- A bought screw presenter of 2.9 kg stands on a flat plate, held down by four M4 screws from below, whose slots in the plate let it shift 1.75 mm each way. One bar at its front and one at its rear fix its place in depth, and keep that place when it is taken off for cleaning.
- Datum: the presenter's end face and its centreline. The face is flat and 116 mm wide. At the front a small gate stands 2 mm proud of it, from 49 mm above the plate upward.
- The plate is 10 mm thick and has two M4 through threads for each bar, 25 mm either side of the centreline and 6 mm outside the face.
- The robot's pick-up line is fixed in depth, so the presenter must be adjustable by at least 1.5 mm each way.
- Load: pushes by hand while screws are refilled.
- Two per machine, 400 a year.

Adjustment and a lasting stop are wanted from one simple piece. I make it a plain bar of 6061, milled from plate, with the same part at both ends.

The bar is 116 mm long, as wide as the presenter, so the end face bears on it over its full width and the presenter cannot stand askew. It is 12 mm wide, which puts the threads on its middle line. At 10 mm high it gives a firm edge and stays far below the gate at 49 mm.

Two slots, 4.5 mm by 7.5 mm, run across the bar. An M4 screw can shift 1.75 mm each way in them, a little more than asked, and 2.25 mm of metal is left at each end of a slot.

To set it, the presenter is moved until its pick-up lies on the line, both bars are pushed against it, and the screws are tightened. M4 × 16 screws reach 6 mm into the plate.

The model, in build123d:

```python
"""Stop bar. The origin is the middle of its underside, on the plate and 6 mm outside the presenter's end face; y runs across the bar."""

from build123d import *

STOP_BAR = (116, 12, 10)
SETTING_SLOT = (4.5, 7.5)  # sets the pick-up notch on the bit's line, which no axis moves
UP = (0, 0, 1)
CUT, BOTH = Mode.SUBTRACT, (-1, 1)


def on(way, points):
    """Places on a face that looks along way."""
    return [Plane(origin=p, z_dir=way).location for p in points]


def block(x0, x1, y0, y1, z0, z1, mode=Mode.ADD):
    with Locations(((x0 + x1) / 2, (y0 + y1) / 2, (z0 + z1) / 2)):
        Box(abs(x1 - x0), abs(y1 - y0), abs(z1 - z0), mode=mode)


STOP_BAR_SCREWS = on(UP, [(s * 25, 0, 0) for s in BOTH])


def setting_slots(places, z0, z1):
    with BuildSketch(Plane.XY.offset(z0)) as slots, Locations(*[(p.position.X, p.position.Y) for p in places]):
        SlotOverall(*SETTING_SLOT[::-1], rotation=90)
    extrude(slots.sketch, z1 - z0, mode=CUT)


length, width, height = STOP_BAR
with BuildPart() as bar:
    block(-length / 2, length / 2, -width / 2, width / 2, 0, height)
    setting_slots(STOP_BAR_SCREWS, 0, height)

result = bar.part
```
